A tracked machine's track frames hang on short stubs that sit lower than the main frame's side rail. I need the piece that joins a stub to the rail.

Zero is the rail's centre line. The rail is 40 mm square tube with 4 mm corners, so its outer face is flat from -16 to +16. The stub, also 40 mm square, sticks out level with its centre at -38. Two 4 mm gussets stand along its flanks, 22 mm either side of its middle, and meet your piece from -48 to +12.

On a 45 degree side slope one stub passes up to 210 N m, which tries to tilt it up or down against the rail. It lives in mud and wet grass. 1,200 a year.

The stub lies almost wholly below the rail, so this piece works as a lever: it takes the tilting moment at the stub and carries it up to the rail's flat face.

The critical section is at the rail's lower flat edge. There the plate is 98 mm wide. At 8 mm thick its section modulus is 98 x 8² / 6 = 1,045 mm³, and 210 N m makes 201 MPa. S235 would have almost nothing left, so I choose S355. The gussets cross the same section and lower the stress further.

It is a laser-cut trapezium, 112 mm wide at the top, where it is welded to the rail, and 72 at the bottom, where only the stub needs support. It runs from -68 to +16, so the upper edge stays on the rail's flat. The corners have a 6 mm radius, so the weld can run round them.

The part in FreeCAD (millimetres):

```python
"""Stub flange."""

import FreeCAD as App
import Part
from FreeCAD import Vector

LEVER = 8  # the flange's thickness
TUBE = 40
TUBE_R = 4
FRAME_Z = 290
STUB_Z = 252
STUB_FLANGE_W = (112, 72)

r, low, high = 6, STUB_Z - FRAME_Z - TUBE / 2 - 4, TUBE / 2 - TUBE_R - 6
top, bottom = (w / 2 - r for w in STUB_FLANGE_W)

# The corners' centres, widened by the corner radius
x = -LEVER / 2
centres = Part.makePolygon([
    Vector(x, -bottom, low),
    Vector(x, bottom, low),
    Vector(x, top, high),
    Vector(x, -top, high),
    Vector(x, -bottom, low),
])
profile = Part.Face(centres).makeOffset2D(r)
flange = profile.extrude(Vector(LEVER, 0, 0))

result = flange
Part.show(result)
```
